Behind the throat of a toy robot sit infrared lamps and a receiver that see a child's hand, and they need a window that hides them. The head's neck ball has a 33 mm outer radius and turns in a socket with 0.4 mm of clearance; measured from its centre, the opening takes in everything more than 20 mm ahead and less than about 1.3 mm up, across both halves of the ball; it widens by 1° from the seam outward, to leave its mould. The receiver's sleeve reaches out to 30.8 mm from the centre, and on the seam, 15 mm ahead and 20 mm down, the right half has a 4 mm cross peg, 2.8 mm long, to hold the window when the halves close, and on the peg's axis a 4.8 mm post on each half ends 1.5 mm from the seam; fingers will push on the window, and we make 50,000 a year.

Polycarbonate can be tinted so that it looks black yet passes infrared, and it doesn't crack under a finger. A clear part would need paint, which would block the infrared too.

The window is a piece of the ball itself. Its outside keeps the 33 mm radius, so it turns in the socket with the rest, and a 1.8 mm wall puts the inside at 31.2 mm, clear of the sleeve. It is 0.1 mm smaller than the opening at the seam. The opening widens outward and the window doesn't, so the gap grows to about 0.6 mm at the sides.

No screw can show here, so a web on the seam, 2.6 mm thick, reaches back from the inside and hangs on the peg by a 4.15 mm hole. The peg holds it fore and aft, and the opening's edge stops it from turning. That edge runs straight across both halves, so it can't stop a slide sideways; the two posts beside the web do, with about 0.35 mm of play each way. The web thins toward its tip, to leave the mould. Its hole lies across the draw and takes the one slide.

Grooves 0.8 to 1 mm wide and 0.4 mm deep divide the face into panels.

The model, in build123d:

```python
"""Throat window. Dark to the eye, clear to infrared.
X runs aft, Y up from the floor, and Z across from the seam. The ball's centre lies at NECK, (-83, 217.5)."""

import math
from collections import namedtuple
from functools import cache
from build123d import *

Form = namedtuple("Form", "width shoulder corners taper", defaults=[(0, 0, 0, 0)])
WALL = 1.8
SEAM_DRAFT = 2.5
DRAFT = 0.6  # ribs, bosses and bores
GROOVE_W, GROOVE_DEEP = 0.8, 0.4  # panel lines


def slope(degrees):
    return math.tan(math.radians(degrees))


def around(points):
    return zip([points[-1], *points[:-1]], points, [*points[1:], points[0]])


def moved_in(points, gap):
    """An anticlockwise outline with every side moved inward by gap."""
    out = []
    for before, here, after in around(points):
        a, b = (here - before).normalized(), (after - here).normalized()
        out.append(here + Vector(-a.Y - b.Y, a.X + b.X) * (gap / (1 + a.dot(b))))
    return out


def eased(points, roundings):
    """Spline poles for an outline: a rounded corner gets one more pole on each side."""
    out = []
    for (before, here, after), r in zip(around(points), roundings):
        step = lambda to: here + (to - here) * min(r / (to - here).length, 0.36)
        out += [step(before), here, step(after)] if r else [here]
    return out


@cache
def skin(form, inset=0.0):
    """The solid of a Form: a drafted wall from the seam, then a shoulder that is lofted in cubic patches to the flat of its side.
    inset moves the surface inward, and runs it a little past the seam."""
    roundings = [c[4] for c in form.corners]
    lean = [c[5] for c in form.corners for _ in range(3 if c[4] else 1)]
    rim = eased([Vector(c[:2]) for c in form.corners], roundings)
    flat = moved_in(eased([Vector(c[2:4]) for c in form.corners], roundings), inset / 2)
    x0, y0, along_x, along_y = form.taper
    low, high = form.width - form.shoulder, form.width - inset
    knee = low + 0.68 * (high - low)
    wall = lambda z: moved_in(rim, inset + z * slope(SEAM_DRAFT))
    nets = [wall(low), wall(knee), [p + (q - p) * k for p, q, k in zip(wall(knee), flat, lean)], flat]

    def arcs(poles, z):
        lifted = [Vector(p.X, p.Y, z * (1 + (along_x * (p.X - x0) + along_y * (p.Y - y0)) / form.width)) for p in poles]
        thirds = [(a + (b - a) / 3, b + (a - b) / 3) for _, a, b in around(lifted)]
        return [[(before[1] + here[0]) / 2, *here, (here[1] + after[0]) / 2] for before, here, after in around(thirds)]

    start = -0.5 if inset and inset > -0.5 else 0
    sections = [arcs(wall(start), start), *map(arcs, nets, (low, knee, high - 0.04 * (high - low), high))]
    sides = [Face.make_bezier_surface(rows) for band in (sections[:2], sections[1:]) for rows in zip(*band)]
    ends = [Face(Wire([Edge.make_bezier(*arc) for arc in section])) for section in (sections[0], sections[-1])]
    return Solid(Shell([*ends, *sides]))


def outline(corners, z=0.0, inset=0.0):
    """A closed wire through corners (x, y) or (x, y, radius)."""
    points = [Vector(c[0], c[1], z) for c in corners]
    if sum(a.cross(b).Z for _, a, b in around(points)) < 0:
        return outline(corners[::-1], z, inset)
    runs = []
    for (before, here, after), corner in zip(around(moved_in(points, inset)), corners):
        a, b = (before - here).normalized(), (after - here).normalized()
        if len(corner) < 3:
            runs.append([here])
            continue
        r, half = max(corner[2] + inset * math.copysign(1, a.cross(b).Z), 0.2), math.acos(a.dot(b)) / 2
        reach = min(r / math.tan(half), 0.48 * (before - here).length, 0.48 * (after - here).length)
        runs.append([here + a * reach, here + (a + b).normalized() * (reach * (1 - math.sin(half)) / math.cos(half)), here + b * reach])
    edges = []
    for _, run, after in around(runs):
        if len(run) == 3:
            edges.append(Edge.make_three_point_arc(*run))
        edges.append(Edge.make_line(run[-1], after[0]))
    return Wire(edges)


def slab(corners, z0, z1, draft=0.0, inset=0.0):
    """An outline drawn from z0 to z1, narrowing by the draft as it goes."""
    if not draft:
        return Solid.extrude(Face(outline(corners, z0, inset)), (0, 0, z1 - z0))
    return Solid.make_loft([outline(corners, z0, inset), outline(corners, z1, inset + abs(z1 - z0) * slope(draft))], ruled=True)


def peg(at, d, z0, z1, draft=0.0):
    """A round of diameter d at z0, narrowing by the draft toward z1."""
    plane = Plane((at[0], at[1], z0), (1, 0, 0), (0, 0, 1 if z1 > z0 else -1))
    if not draft:
        return Solid.make_cylinder(d / 2, abs(z1 - z0), plane)
    return Solid.make_cone(d / 2, d / 2 - abs(z1 - z0) * slope(draft), abs(z1 - z0), plane)


def stroke(points, width):
    """The outline of a band along a line of points."""
    line = [Vector(p) for p in points]
    ways = [(b - a).normalized() for a, b in zip(line, line[1:])]
    across = [Vector(-a.Y - b.Y, a.X + b.X) * (width / 2 / (1 + a.dot(b))) for a, b in zip([ways[0], *ways], [*ways, ways[-1]])]
    return [(p.X, p.Y) for p in (*(p - n for p, n in zip(line, across)), *[p + n for p, n in zip(line, across)][::-1])]


WEB_T = 2.6
WEB_PEG_HOLE = 4.15
Ball = namedtuple("Ball", "centre radius")


@cache
def shape(form, inset=0.0):
    if isinstance(form, Form):
        return skin(form, inset)
    radius = form.radius - inset
    return Solid.make_sphere(radius, Plane.XY.shift_origin(form.centre), math.degrees(math.asin(-0.5 / radius)) if inset and inset > -0.5 else 0, 90)


def from_ahead(corners, y0, y1, draft=1.0, inset=0.0):
    """An outline in the front view, (across, up), drawn along X from y0 to y1."""
    return Plane.ZY * slab(corners, -y0, -y1, draft, inset)


def web(root, tip, width):
    """Half of the web under a piece of trim."""
    way = (Vector(tip) - Vector(root)).normalized()
    across, thin = Vector(-way.Y, way.X), (Vector(tip) - Vector(root)).length * slope(DRAFT)
    ends = [Wire.make_polygon([Vector(at) + across * (s * (width / 2 - t)) + Vector(0, 0, z)
        for s, z in ((-1, -1), (1, -1), (1, WEB_T / 2 - t), (-1, WEB_T / 2 - t))]) for at, t in ((root, 0), (tip, thin))]
    return Solid.make_loft(ends, ruled=True)


def seam_trim(outer, under, within, webs, pegs):
    """A piece of trim that fills an opening across the seam, from its half: the outer solids less those under it, and webs that end within it."""
    with BuildPart() as trim:
        for solid in outer:
            add(solid)
        for solid in under:
            add(solid, mode=Mode.SUBTRACT)
        add([web(*w) & within for w in webs])
        add([peg(at, WEB_PEG_HOLE, -2, 2) for at in pegs], mode=Mode.SUBTRACT)
        split(bisect_by=Plane.XY)
        mirror(about=Plane.XY)
    return trim.part


NECK = (-83, 217.5)
NECK_R = 33
NECK_BALL = Ball(NECK, NECK_R)
THROAT_WINDOW = [(-122, 186), (-103, 186), (-103, 219), (-122, 218.5)]
WINDOW_LINES = [[(1, 204), (21, 204)], [(10, 194), (12.5, 222)]]
WINDOW_PEG = (-98, 197.5)
WINDOW_WEB = ((-114, WINDOW_PEG[1]), (-94.6, WINDOW_PEG[1]), 6.8)

grid = [from_ahead(stroke(line, GROOVE_W), -104.5, -120, -DRAFT) - shape(NECK_BALL, GROOVE_DEEP) for line in WINDOW_LINES]

result = seam_trim([shape(NECK_BALL) & slab(THROAT_WINDOW, -1, 40, inset=0.1)], [*grid, shape(NECK_BALL, WALL)], shape(NECK_BALL, 0.5), [WINDOW_WEB],
    [WINDOW_PEG])
```
